When a drone's arm is pushed into its socket, a three-pole connector has to mate blind. This part holds the fixed half, and also keeps an arm with the wrong direction of rotation out.

Distances run outward from a shoulder in the socket's bore.

- Bore 31 mm; the shoulder is 0.5 mm high. On top, a 3.2 mm screw hole lies 5 mm out.
- Connector: 20 x 8 mm, 9 mm long, two corners cut. Its grip grooves start 5.7 mm from its back. Three 3 mm leads leave the back at 6 mm pitch. Its face must lie 11 mm out.
- The arm's tube ends 11.5 mm out: 31 mm outside, 27 mm inside. Its notches, above and below, are 14.6 mm wide and 10.5 mm deep. One is blocked, depending on the arm's rotation.
- The arm's pins touch 6.5 mm before it is home; a wrong arm must stop earlier.
- Half the sockets need the upper notch, half the lower.
- Mating and parting take about 40 N.
- -40 to +45 °C; 300 a year.

Snap catches, a keyed pocket and a thin tongue in one small part suit sintered PA12, built with its axis upright.

- **Body:** a disc 30.8 mm across and 10 mm long that stops on the socket's shoulder. Its 2 mm back wall takes the push of mating, and a slot in it passes the leads.
- **Pocket:** 0.25 mm larger than the connector all round, so that the connector floats and finds the arm's half.
- **Catches:** two tongues 6 mm wide and 0.9 mm thick hook 0.5 mm into the grip grooves. Parting presses on the hooks with 40 / (2 x 6 x 0.5) = 7 MPa. Each catch's 20 N pulls 0.95 mm beside the middle of its tongue, which makes 20 x 0.95 / (6 x 0.9² / 6) + 20 / (6 x 0.9) = 27 MPa at the root; sintered PA12 bears about 40 MPa across its layers.
- **Key:** a tongue 14 mm wide and 1.6 mm thick reaches 21 mm out, so 9.5 mm into the arm's notch. It meets a blocked notch almost 3 mm before the pins touch.
- **Two hands from one part:** opposite 4 mm holes take a threaded insert. Turned over, the carrier puts its key below and still has a hole under the screw on top.

The model, in build123d:

```python
"""Socket carrier. x runs outward from the front of its back wall, 2 mm outside the socket's shoulder; z is up, with the key on top."""

from build123d import *

INSERT_HOLE = 4
SOCKET_BORE = 31
SOCKET_DEPTH = 56.5
SPIGOT_BORE = 27
KEY_W = 14
KEY_L = 10
PLUG_W = 20
PLUG_H = 8
POLE_PITCH = 6
FEMALE_L = 9
CARRIER_L, PLUG_BACK, PLUG_FLOAT = 8, 2, 0.25
CATCH_X, CATCH_W, CATCH_T, CATCH_BARB = 5.8, 6, 0.9, 0.5
CARRIER_SCREW_X, CARRIER_INSERT_Z = (CARRIER_L + PLUG_BACK) / 2 - SOCKET_DEPTH, 15.2
OUTWARD = (Align.MIN, Align.CENTER, Align.CENTER)
CUT, KEEP = Mode.SUBTRACT, Mode.INTERSECT


def facing(point, way):
    return Location(Plane(point, z_dir=way))


def profile(points, axis=Axis.Z):
    """The half section of a round piece, from (radius, place along the axis)."""
    with BuildSketch(Plane.XZ) as half:
        Polygon(*[p if axis == Axis.Z else p[::-1] for p in points], align=None)
    return half.sketch


def plug_outline(grow=0.0):
    """The section of the three-pole plugs, MR60; two cut corners key it."""
    with BuildSketch(Plane.YZ) as outline:
        Rectangle(PLUG_W + 2 * grow, PLUG_H + 2 * grow)
        chamfer(outline.vertices().group_by(Axis.Y)[-1], 1.5)
    return outline.sketch


def plug_pocket(length):
    """The room for a plug whose back lies on the carrier's back wall at x = 0, with a window for its leads."""
    with BuildPart() as pocket:
        extrude(plug_outline(PLUG_FLOAT), length)
        with BuildSketch(Plane.YZ):
            SlotCenterToCenter(2 * POLE_PITCH, 5)
        extrude(amount=-PLUG_BACK)
    return pocket.part


def carrier(bore, key_from, key_to, side):
    """A disc in whose pocket a plug floats between the back wall and two catches, with a tongue above (1) or below (-1) that lies in a notch of the arm's tube."""
    rim, under, outer = bore / 2 - 0.1, SPIGOT_BORE / 2 + 0.2, SOCKET_BORE / 2 - 0.2
    wall, barb, end = PLUG_H / 2 + PLUG_FLOAT, PLUG_H / 2 - CATCH_BARB, CARRIER_L
    with BuildPart() as disc:
        revolve(profile([(min(under, rim - 0.5), key_from), (outer, key_from), (outer, key_to), (under, key_to), (under, end), (min(under, rim - 0.5), end)], Axis.X), Axis.X)
        with BuildSketch(), Locations(((key_from + key_to) / 2, 0)):
            RectangleRounded(key_to - key_from, KEY_W, 4.7)
        extrude(amount=side * SOCKET_BORE, mode=KEEP)
        revolve(profile([(0, -PLUG_BACK), (rim, -PLUG_BACK), (rim, end), (0, end)], Axis.X), Axis.X)
        add(plug_pocket(end), mode=CUT)
        Box(end, CATCH_W + 1.2, 2 * (wall + 2 * CATCH_T), align=OUTWARD, mode=CUT)
        with BuildSketch(Plane.XZ):
            Polygon((0, wall), (CATCH_X, wall), (CATCH_X, barb), (CATCH_X + 0.5, barb), (end, wall), (end, wall + CATCH_T), (0, wall + CATCH_T), align=None)
            mirror(about=Plane.XZ)
        extrude(amount=CATCH_W / 2, both=True)
    return disc.part


with BuildPart() as holder:
    add(carrier(SOCKET_BORE, 0, FEMALE_L + KEY_L, 1))
    with Locations(*[facing((CARRIER_SCREW_X + SOCKET_DEPTH - PLUG_BACK, 0, s * CARRIER_INSERT_Z), (0, 0, s)) for s in (-1, 1)]):
        Cylinder(INSERT_HOLE / 2, 13, mode=CUT)

result = holder.part
```
